The jib of a sack lifter slews on a fixed upright shaft at the top of its column. Design that shaft. Heights are from the column's top face, up positive.

- Held in two welded-in steel plates, each 20 mm thick: one from −20 to 0, bored 54.94 mm, and one from −236 to −216, bored 41.94 mm.
- Two tapered roller bearings, 45 mm bore and 20 mm wide. The lower one's inner ring rests at +16; the upper one's ends at +86, with a 1 mm shim above. Both rings go on by hand.
- A 55 mm shaft seal runs from +3 to +11.
- An end cap is held by four M6 screws on a 33 mm circle.
- A 10 mm air hose passes up the middle to a fitting whose 14 mm tail reaches 12 mm into the shaft.
- Load: 18 kN sideways at +51, from any direction as the jib turns.
- 200 a year.

The side load bends the shaft one way and then the other as the jib turns, so fatigue governs. At the bearing shoulder the moment is 18 kN × 35 mm = 0.63 kN m. On 45 mm with an 18 mm bore, that is 72 MPa before the notch, which a 1 mm fillet eases. I choose 42CrMo4, quenched and tempered to 34 HRC, and hold it by press fits alone, because welding would harden and notch it.

The fits are 55 and 42 mm, 0.06 mm tight. The body between them is 53 mm, so it drops freely through the upper plate and both fits engage together over the last 20 mm. With the plates 216 mm apart, the foot takes only about 5 kN.

The shaft is turned, drilled from both ends, hardened, then ground on its fits, seal land and bearing seat. The seat is 44.98 mm, so the rings slide on. The M6 threads lie between bore and seat.

CAD program (FreeCAD, mm):

```python
"""Spindle."""

import FreeCAD as App
import Part
from FreeCAD import Vector
from math import cos, radians, sin

COLUMN_TOP = 2082
PLATE_T = 20
RING_Z = 1846
CONE_BORE = 45
TAPER_W = 20
SLIDING = 0.02  # clearance in the inner rings, which go on by hand
CONE_SEAT = CONE_BORE - SLIDING
LAND_D = 55
SEAT_DEPTH = 33
HUB_Z = 2085
HUB_SPAN = 30
SPINDLE_TOE, SPINDLE_BODY, SPINDLE_BORE, SPINDLE_FILLET, SPINDLE_PCD, SPINDLE_TAP = 42, 53, 18, 1, 33, 13
SPINDLE_FOOT, SPINDLE_SHOULDER = RING_Z - COLUMN_TOP, HUB_Z + SEAT_DEPTH - TAPER_W - COLUMN_TOP  # from the column's top
SPINDLE_SEAT_END = SPINDLE_SHOULDER + 2 * TAPER_W + HUB_SPAN
PRELOAD_SHIM = (55, 1)
SPINDLE_TOP = SPINDLE_SEAT_END + PRELOAD_SHIM[1]


def polar(r, angle):
    return r * cos(radians(angle)), r * sin(radians(angle))


def half_section(outside, inside):
    """The section of a turned piece from its outside and inside contours, each (diameter, z) with z rising."""
    points = [Vector(d / 2, 0, z) for d, z in outside + inside[::-1]]
    return Part.Face(Part.makePolygon(points + points[:1]))


def chamfered(d, z0, z1, c=0.5):
    """A plain diameter with a chamfer at each end; c is negative in a bore."""
    return [(d - 2 * c, z0), (d, z0 + abs(c)), (d, z1 - abs(c)), (d - 2 * c, z1)]


def blind_thread(shape, at, along, d, depth, core, drilled):
    """A tapped hole, and the rest of its core hole down to the drill's point."""
    shape = shape.cut(Part.makeCylinder(d / 2, depth, at, along))
    shape = shape.cut(Part.makeCylinder(core / 2, drilled, at, along))
    return shape.cut(Part.makeCone(core / 2, 0, 0.3 * core, at + along * drilled, along))


SPINDLE_HOLES = [polar(SPINDLE_PCD / 2, 45 + 90 * k) for k in range(4)]
DOWN = Vector(0, 0, -1)
SPINDLE_LOWER = [(SPINDLE_TOE - 2, SPINDLE_FOOT), (SPINDLE_TOE, SPINDLE_FOOT + 2), (SPINDLE_TOE, SPINDLE_FOOT + PLATE_T), (SPINDLE_BODY, SPINDLE_FOOT + PLATE_T)]
SPINDLE_UPPER = [(SPINDLE_BODY, -PLATE_T - 4), (LAND_D, -PLATE_T), (LAND_D, SPINDLE_SHOULDER - 1), (LAND_D - 1, SPINDLE_SHOULDER),
                 (CONE_SEAT, SPINDLE_SHOULDER), (CONE_SEAT, SPINDLE_TOP - 0.5), (CONE_SEAT - 1, SPINDLE_TOP)]

section = half_section(SPINDLE_LOWER + SPINDLE_UPPER, chamfered(SPINDLE_BORE, SPINDLE_FOOT, SPINDLE_TOP, -1))
spindle = section.revolve(Vector(0, 0, 0), Vector(0, 0, 1), 360)
shoulder = [e for e in spindle.Edges
            if isinstance(e.Curve, Part.Circle)
            and abs(e.CenterOfMass.z - SPINDLE_SHOULDER) < 0.1
            and abs(e.Curve.Radius - CONE_SEAT / 2) < 0.001]
spindle = spindle.makeFillet(SPINDLE_FILLET, shoulder)
for x, y in SPINDLE_HOLES:  # M6
    spindle = blind_thread(spindle, Vector(x, y, SPINDLE_TOP), DOWN, 6, SPINDLE_TAP, 5, SPINDLE_TAP + 3)

result = spindle
Part.show(result)
```
